This is the part that a hand moves to switch a 150 A breaker. It sits on a steel yoke that rocks about a pivot. Measure from that pivot, with the handle upright.

- The yoke's flat top is 43 mm up, from 16 mm in front to 17.5 mm behind. It has a 4 mm hole above the pivot, and a tab whose back is 21 mm behind.
- Two spring hooks rise through its front part, 8.15 mm to each side.
- The cover's outer face is 55 mm up. Its slot is 13 mm wide, from 17.2 mm in front to 21.4 mm behind; its ends are the stops.
- Under the slot there is a room of 50.8 mm radius, 20 mm wide.
- The handle leans 14° each way, and 4° more backward to reset. The slot must be closed at ON and OFF.
- At reset it pushes a rod's end to 43.3 mm behind the pivot, from 22.5 mm up and 4 to 8.5 mm off the middle.
- Hand force: about 50 N. Arcs burn nearby. 8,000 a year.

Because arcs burn close by, I press the handle from glass polyester, which insulates and doesn't melt.

A curved shutter, 2.5 mm thick and 19.5 mm wide, swings under the cover with 0.3 mm of air. It reaches about 40° to the front and 45° to the back, so it closes the slot in both positions. Its rear end is cut so that it stands square to the rod at reset.

The grip is 12 mm wide and 7 mm thick and ends 71 mm from the pivot, so 16 mm shows. At 50 N its root sees 50 × 20.5 / 98 = 10 MPa. The slot's ends stop it at the required angles.

Underneath, pads rest on the yoke's top. The front one is only 6.4 mm wide, to pass between the spring hooks. Ribs reach down in front of the yoke and behind its tab to carry the push, and a 3.9 mm peg centres the handle. It needs no screw: the cover keeps it in place.

The part in CadQuery (millimetres):

```python
"""Small handle."""

import cadquery as cq
from math import cos, radians, sin

DRAFT = 1
CLOSE_PLAY = 0.1
MECH_T = 1.5
THROW = 14
RESET = 4
YOKE_W = 29.2
YOKE_H = 43
YOKE_X = (-16, 17.5)
YOKE_TAB = (21, 26)
SHUTTER_R, SHUTTER_T, SHUTTER_FRONT, SHUTTER_BACK = 50.5, 2.5, (-31.5, 37.5), (34.4, 34.3)  # the lower corners of its ends
PEG_D, PEG_COLLAR, RIB_W, RIB_Y = 4, 1.3, 3.2, 5.5  # under the handle
HOOK_BAR = 2.6
HOOK_HOLE = 3.5

GRIP = (7, 12, 71)  # thickness, width, radius of the handle's tip
WIDTH = 103


def swung(point, pivot, angle):
    """A point (X, Z) turned about a pivot; a positive angle turns Z toward X."""
    x, z, a = point[0] - pivot[0], point[1] - pivot[1], radians(angle)
    return pivot[0] + x * cos(a) + z * sin(a), pivot[1] - x * sin(a) + z * cos(a)


def drafted(x, width, z, ys=(0,)):
    """Moulded blocks from x[0] to x[1], full size at z[0] and narrowing toward z[1]."""
    plane = cq.Plane(
        origin=((x[0] + x[1]) / 2, 0, z[0]),
        xDir=(1, 0, 0),
        normal=(0, 0, 1 if z[1] > z[0] else -1),
    )
    return (
        cq.Workplane(plane)
        .pushPoints([(0, y) for y in ys])
        .rect(x[1] - x[0], width)
        .extrude(abs(z[1] - z[0]), taper=DRAFT)
    )


thick, wide, tip = GRIP
front, back, under = SHUTTER_FRONT, SHUTTER_BACK, SHUTTER_R - SHUTTER_T
shutter_w = min(wide + 7.5, YOKE_W)

# Shutter
sector = (
    cq.Workplane("XZ")
    .polyline([
        front,
        (0, front[1]),
        (0, back[1]),
        back,
        swung((back[0], tip), back, -THROW - RESET),
        swung((front[0], tip), front, DRAFT),
    ])
    .close()
    .extrude(WIDTH / 2, both=True)
)
shutter = (
    cq.Workplane("XZ")
    .circle(SHUTTER_R)
    .circle(under)
    .extrude(WIDTH / 2, both=True)
    .intersect(sector)
    .intersect(drafted((-SHUTTER_R, SHUTTER_R), shutter_w, (back[1], tip)))
)

# Grip
grip = (
    drafted((-thick / 2, thick / 2), wide, (SHUTTER_R - 1, tip))
    .edges("not (<Z or >Z)")
    .fillet(1.5)
    .faces(">Z")
    .edges()
    .fillet(0.8)
)

# Under the shutter: pads lie on the yoke's web, and ribs reach down in front of it and behind its tab
web, top, tab = YOKE_X, SHUTTER_R, YOKE_TAB[0]
saddle = (
    drafted((web[0] - 1, web[1]), 2 * RIB_W, (top, YOKE_H))
    .union(drafted((web[0] + HOOK_BAR + HOOK_HOLE, tab + 2), shutter_w - 2, (top, YOKE_H)))
    .union(drafted((front[0], web[0]), 2 * RIB_W, (top, YOKE_H - 2 * MECH_T)))
    .union(drafted((tab - 0.1, back[0]), RIB_W, (top, YOKE_H - 3 * MECH_T), (-RIB_Y, RIB_Y)))
    .intersect(cq.Workplane("XZ").circle(SHUTTER_R - SHUTTER_T / 2).extrude(WIDTH / 2, both=True))
)

# Peg
peg = (
    cq.Workplane("XY", origin=(0, 0, YOKE_H - MECH_T - PEG_COLLAR))
    .circle((PEG_D - CLOSE_PLAY) / 2)
    .extrude(MECH_T + PEG_COLLAR)
    .faces("<Z")
    .edges()
    .chamfer(0.5)
)

result = shutter.union(grip).union(saddle).union(peg)
```
